A 240 g battery is strapped to the flat top plate of a quadcopter and must neither slide nor rest on the screw heads there. From the board stack's centre, y rearward, the heads are 5.7 mm across and 1.65 mm high and lie at (±14.6, −32), (±14.4, 28.1) and (±12.5, 76.2) mm; the plate is at least 14.4 mm wide on each side of its centre line between y = −23 and 67, and the straps pass round it and over the battery. At full throttle the battery pulls with 19 N in any direction the aircraft points; the layer between battery and plate is needed 1,000 times a year and has to stay put when the battery is changed outdoors.

Friction and a little height are all that is needed, so the pad is die cut from self-adhesive rubber sheet. The adhesive keeps it on the plate when the battery comes off.

The sheet is 2 mm thick. That lifts the battery 0.35 mm above the 1.65 mm screw heads before the straps squeeze the rubber, so strap tension should be checked on a sample.

The pad runs from about y = −20 to 65, between the front and rear screws, which gives a long battery support at both ends. It is up to 28 mm wide and stays inside the plate's edges. Beside the middle screws it narrows to 9.7 mm each side; the heads begin at 14.4 − 2.85 = 11.55 mm, so it clears them.

Two long slots, open at the ends, divide it into side strips joined by a bridge with a small eye. The outline has rounded corners throughout, which suits a bent steel rule.

The model, in CadQuery:

```python
"""Battery pad."""

import cadquery as cq

PAD_T = 2  # thick enough to hold the battery clear of the deck screws' heads
BATTERY_PAD = [(1.5, 15.3, 1), (3.1, 12.8, 1), (3.1, -15.5, 1), (5.8, -19, 1), (9.2, -20.6, 1), (14, -15.6, 1), (14, -8, 1), (12, -4, 1), (11.8, 22, 1),
               (9.7, 25, 2), (9.7, 29, 2), (11, 32, 1), (10.9, 54.5, 1), (12.5, 57, 1), (12.4, 60.5, 1), (9.6, 65.2, 1), (3.1, 60, 1), (3.1, 39.3, 1), (1.5, 36.9, 1)]
PAD_EYE = [(1, 22.2, 0.6), (2.2, 24, 1), (2.2, 28.6, 1), (1, 30.4, 0.6)]


def plate(corners):
    """A plate PAD_T thick through corners (x, y, radius)."""
    body = cq.Workplane("XY").polyline([c[:2] for c in corners]).close().extrude(PAD_T)
    for radius in sorted({c[2] for c in corners}):
        spots = [cq.Vector(x, y, PAD_T / 2) for x, y, r in corners if r == radius]
        body = (
            body.edges("|Z")
            .filter(lambda e: any((e.Center() - spot).Length < 0.01 for spot in spots))
            .fillet(radius)
        )
    return body


def about_y(half):
    return half + [(-x, y, r) for x, y, r in reversed(half)]


result = plate(about_y(BATTERY_PAD)).cut(plate(about_y(PAD_EYE)))
```
